- Job: close the underside of a servo's case over motor and wiring, and hold the lead's grommet.
- Datum: joint with the sleeve above, middle of the case; depths go down.
- Sleeve: 40.2 × 20 mm, corner radius 1.3. Its pocket is 37.6 × 17.4 mm with cut corners, 1.5 mm deep; a gasket lies round the pocket.
- Motor at x −9.9: end cap 15 mm across down to 2 mm, tags at y ±5.5 down to 3.8 mm. Its can starts 1.6 mm above the joint.
- Grommet at the +x end, 1.2 mm deep at its middle: neck 5.9 × 2.7 mm, then an inner flange 6.8 mm wide and 0.8 mm thick, down to 3.1 mm.
- Four thread-forming 2 × 32 mm screws at (±18, ±8), heads 3.6 × 1.4 mm. They thread into the part that starts 22 mm above the joint and want 5 mm of grip.
- Room below the joint: 9.3 mm, screw heads included.
- Splashes and dust. 30,000 pieces a year.

A shallow tray with a notch and a lip comes straight out of a two-part mould, so it is injection moulded in glass-filled polyamide.

- The cover is 5.5 mm high below the joint, with a 1.2 mm floor, which leaves 0.5 mm under the motor's tags.
- A lip 0.8 mm thick and 1.3 mm high enters the sleeve with 0.1 mm of play. It locates the cover inside the gasket and ends 0.3 mm below the motor's can.
- The corners are solid. Each has a recess 0.9 mm deep for a screw head, so a 32 mm screw reaches 5.4 mm into its thread. The heads stand 0.5 mm below the floor, 6 mm below the joint in all.
- The lead's notch is 5.6 mm wide, 0.3 mm less than the grommet's neck, and squeezes it on the wires. A pocket behind it grips the inner flange.
- Outer walls lean 1° for release.

The model, in CadQuery:

```python
"""Bottom cover, as it sits in the servo: z points up, and the joint with the sleeve is at z = 6."""

import math

import cadquery as cq

CASE_L, CASE_W, CASE_R = 40.2, 20, 1.3
BASE_Z = 0.5
SLEEVE_Z = 6
DRAFT = 1
SLIP = 0.05  # play of a locating fit
LEAD_IN, INSIDE_R = 0.3, 0.4
UP = (True, True, False)
CASE_SCREW_X, CASE_SCREW_Y, CASE_SCREW_HOLE = 18, 8, 2.2
CORNERS = [(sx * CASE_SCREW_X, sy * CASE_SCREW_Y) for sx in (-1, 1) for sy in (-1, 1)]
EDGE_R = 0.25
COVER_WALL = 0.95
RIM_CORNER = 5.1
RIM_R = 2.5
FOOT_RECESS, FOOT_DEPTH, FOOT_R = 4.1, 0.9, 2
FLOOR_T, LIP_T, LIP_H, LIP_SET = 1.2, 0.8, 1.3, 0.4  # the lip lies LIP_SET inside rim_outline
LIP_X = CASE_L / 2 - COVER_WALL - SLIP - LIP_SET
LEAD_Z = 4.8
GROMMET_W = 6.8
GROMMET_H = 3.8
LEAD_NOTCH_W, LEAD_NOTCH_H, GROMMET_SQUEEZE = 5.6, 2 * (SLEEVE_Z - LEAD_Z), 0.15  # notch and sleeve squeeze the grommet's neck on the lead


def level(z, x=0):
    return cq.Workplane("XY", origin=(x, 0, z))


def rim_outline(z, inset):
    """The outline from which lip and hollow are set in; it passes inside the case screws."""
    x, y = CASE_L / 2 - COVER_WALL - SLIP, CASE_W / 2 - COVER_WALL - SLIP
    cx, cy = x - RIM_CORNER, y - RIM_CORNER
    points = [(x, -cy), (x, cy), (cx, y), (-cx, y), (-x, cy), (-x, -cy), (-cx, -y), (cx, -y)]
    rim = cq.Wire.makePolygon([cq.Vector(px, py, z) for px, py in points], close=True)
    rim = rim.fillet2D(RIM_R, rim.Vertices())
    return level(z).newObject(rim.offset2D(-inset)).toPending()


floor_z, seat_z = BASE_Z + FLOOR_T, BASE_Z + FOOT_DEPTH
case_outline = cq.Sketch().rect(CASE_L, CASE_W).vertices().fillet(CASE_R)
cover = (
    level(SLEEVE_Z)
    .placeSketch(case_outline)
    .extrude(BASE_Z - SLEEVE_Z, taper=DRAFT)
    .faces("<Z")
    .edges()
    .fillet(EDGE_R)
)
# the lip passes inside the gasket and enters the sleeve
cover = cover.union(rim_outline(SLEEVE_Z, LIP_SET).extrude(LIP_H))
cover = cover.faces(">Z").edges().chamfer(LEAD_IN)
cover = cover.cut(
    rim_outline(SLEEVE_Z + LIP_H, LIP_SET + LIP_T).extrude(floor_z - SLEEVE_Z - LIP_H, taper=DRAFT)
)
cover = cover.edges(
    cq.selectors.BoxSelector((-CASE_L, -CASE_W, floor_z - SLIP), (CASE_L, CASE_W, floor_z + SLIP))
).fillet(INSIDE_R)
feet = (
    level(BASE_Z)
    .rarray(CASE_L, CASE_W, 2, 2)
    .rect(2 * FOOT_RECESS, 2 * FOOT_RECESS)
    .extrude(FOOT_DEPTH)
    .edges("|Z")
    .fillet(FOOT_R)
)
cover = cover.cut(feet)
cover = cover.cut(
    level(seat_z).pushPoints(CORNERS).circle(CASE_SCREW_HOLE / 2).extrude(SLEEVE_Z - seat_z)
)

# Notch for the grommet's neck, and a pocket that grips its inner flange
cover = cover.cut(
    level(LEAD_Z - LEAD_NOTCH_H / 2, LIP_X).box(
        2 * (CASE_L / 2 - LIP_X + LEAD_IN), LEAD_NOTCH_W, SLEEVE_Z, centered=UP
    )
)
pocket_h = SLEEVE_Z - LEAD_Z + GROMMET_H / 2
pocket_l, pocket_w = 2 * LIP_T, GROMMET_W - 2 * GROMMET_SQUEEZE
widening = 2 * pocket_h * math.tan(math.radians(DRAFT))
cover = cover.cut(
    level(LEAD_Z - GROMMET_H / 2, LIP_X - LIP_T)
    .rect(pocket_l, pocket_w)
    .workplane(offset=pocket_h)
    .rect(pocket_l + widening, pocket_w + widening)
    .loft()
)
cover = cover.cut(level(SLEEVE_Z, LIP_X).box(4 * LIP_T, GROMMET_W, LIP_H, centered=UP))

result = cover
```
